An ironing board's height lock has a notched bar sliding through a steel channel. When the release is pulled under load, the pawl tries to lift the bar. This piece holds the bar down. Datum: axis of the release shaft, which crosses the channel.

- Channel: 5 mm wide inside, 36 mm long, centred on the shaft, closed above by a plate 12.6 mm over the axis.
- Shaft: 7.94 mm; it turns 12° and must stay free.
- Bar: 2.28 mm thick, top edge 6.5 mm below the axis as it runs, 0.3 mm above the channel's floor. It must slide freely, but rise less than 1 mm.
- Notches in the bar's top edge are up to 17 mm wide and must not catch.
- Upward force: up to 310 N, at the end of the channel.
- The piece must stay in place without work on the coated channel.
- 100,000 a year.

Steel slides under this piece and a shaft turns in it, so it is moulded in acetal, which needs no grease. It simply fills the channel above the bar, and the shaft through its 8.4 mm bore holds it there.

It is 36 mm long, more than twice the widest notch, so it always bridges to whole bar and cannot drop in. Its lower edge lies 5.9 mm below the axis and leaves the bar 0.6 mm of rise. The top stops 0.2 mm under the plate, so bar and piece can rise another 0.2 mm together, which makes 0.8 mm in all. The 4.6 mm thickness leaves 0.4 mm in the channel.

A solid block would sink as it cools, so three windows leave walls of about 2.2 mm. The end walls stand where the bar presses, so the corners have only a 0.5 mm radius. One of 2 mm would leave no flat for the first 2 mm. At the board's second-lowest height a notch begins just there, so the bar would meet only the curve and crush it. With 0.5 mm, 1.3 mm of the bar's 2.28 mm edge bears at that height, which gives 310 / (1.3 x 2.28) = 105 MPa. Plain acetal yields at about 65 MPa, so the piece is moulded in acetal with 25% glass, which stands about 130 MPa. The glass wears steel more than plain acetal does, but the bar runs clear of the piece and the shaft turns only 12°. The end walls stay at 2.2 mm, since thicker ones would sink. At the board's lowest height a notch begins 0.3 mm in from that end, so the bar meets only the corner's curve there. It dents the curve by less than 0.1 mm and then presses below the bore, where the wall is 1.7 mm. A hard pull on the blocked release still needs a test, at that height too. The sides have 0.6° of draft.

The part in CadQuery (millimetres):

```python
"""Keeper. Fills the guide above the bar. Longer than a notch, it keeps the bar from following the pawl up."""

import cadquery as cq

AXLE_DROP = 28  # upper face of the plate above the legs' top axles, from which CRANK_Z (the shaft) and BAR_TOP are measured too
LOCK_T = 0.91
LOCK_UNDER = AXLE_DROP - LOCK_T
CRANK_Z = 14.5
CRANK_HOLE = 8.4
BAR_TOP = 8
BAR_RISE = 0.6
GUIDE_LENGTH = 36
KEEPER_T, KEEPER_WALL = 4.6, 2.2
DRAFT = 0.6

bottom, top = BAR_TOP + BAR_RISE - CRANK_Z, LOCK_UNDER - CRANK_Z - 0.2
half = GUIDE_LENGTH / 2
window = half - CRANK_HOLE / 2 - 2 * KEEPER_WALL
middle = (top + bottom) / 2
window_x = half - KEEPER_WALL - window / 2


def rounded_rects(points, width, height, radius):
    return cq.Sketch().push(points).rect(width, height).reset().vertices().fillet(radius)


# small corners, so that the bar meets a flat at the ends
outline = rounded_rects([(0, middle)], 2 * half, top - bottom, 0.5)
side_windows = rounded_rects(
    [(-window_x, middle), (window_x, middle)], window, top - bottom - 2 * KEEPER_WALL, 1
)
top_window = rounded_rects(
    [(0, (top + CRANK_HOLE / 2) / 2)], CRANK_HOLE, top - CRANK_HOLE / 2 - 2 * KEEPER_WALL, 1
)

# the openings widen as the outline narrows
keeper = (
    cq.Workplane("XZ")
    .placeSketch(outline)
    .extrude(KEEPER_T, taper=DRAFT)
    .cut(cq.Workplane("XZ").placeSketch(side_windows).extrude(KEEPER_T, taper=-DRAFT))
    .cut(cq.Workplane("XZ").placeSketch(top_window).extrude(KEEPER_T, taper=-DRAFT))
    .cut(cq.Workplane("XZ").circle(CRANK_HOLE / 2).extrude(KEEPER_T, taper=-DRAFT))
)

result = keeper
```
